A servo case is held together by M2.5 screws in its corners, each head sunk in a counterbore 4.8 mm across and 2.6 mm deep with a 2.7 mm hole in its floor. Where a bracket is mounted, a longer M2.5 screw passes through the bracket and the same hole, and the counterbore is left empty under the bracket. We need a filler for it. It must back the bracket round the screw, guide the screw to the hole, and stay in place when the servo is turned over before the bracket goes on. It may not stand above the case's face, on which the bracket lies. The case is aluminium at the front and glass-filled nylon at the back. Dry indoor use. 12,000 a year.

At 12,000 a year a tiny part should leave its tool finished, so this is an acetal moulding. Acetal gives a little when pressed in and doesn't split the nylon case.

The outside is 4.86 mm, 0.06 mm over the counterbore, which holds the ring while the servo is handled. A 0.3 mm chamfer at the foot starts it in the bore. The height is 2.55 mm, 0.05 mm less than the counterbore's depth, so that the top comes close under the case's face and the bracket is backed there. The full 2.6 mm would leave nothing for scatter: a ring 0.05 mm too tall would stand above the face and hold the bracket off it. The ring's drawing gives the height as 2.55 mm +0.05/−0, and the designers of both cases are asked to give the counterbore's depth as 2.6 mm +0.05/−0, which puts the top between level and 0.1 mm under the face. Where it lies under, the ring backs the bracket only once the screw has drawn the bracket down by that gap. To keep the gap small, the cavity is first cut shallow, for the 2.55 mm of the model, and deepened after rings and counterbores have been measured, until the tallest ring is 2.6 mm high and so level in the shallowest counterbore. The scatter of both still remains as a gap. The hole is 2.7 mm, the same as the one below, and leads the screw straight on.

One side is cut flat, 1.95 mm from the centre. The gate sits there, and its stub has 0.45 mm of room at most inside the bore's circle. The wall at the flat is still 0.6 mm.

The model, in build123d:

```python
"""Spacer ring. Pressed into a corner's counterbore, where it stays while the servo is handled."""

from build123d import *

LEAD_IN = 0.3
CORNER_BORE = 4.8
CORNER_SINK = 2.6  # +0.05/-0, asked of both cases
CORNER_HOLE = 2.7
SPACER_PRESS, SPACER_FLAT = 0.06, 1.95  # the flat is room for the gate's stub
SPACER_UNDER = 0.05  # keeps the top from standing above the case's face; the ring's height is +0.05/-0
UP = (Align.CENTER, Align.CENTER, Align.MIN)

with BuildPart() as ring:
    Cylinder((CORNER_BORE + SPACER_PRESS) / 2, CORNER_SINK - SPACER_UNDER, align=UP)
    chamfer(ring.edges().group_by(Axis.Z)[0], LEAD_IN)
    Hole(CORNER_HOLE / 2)
    split(bisect_by=Plane.YZ.offset(SPACER_FLAT), keep=Keep.BOTTOM)

result = ring.part
```
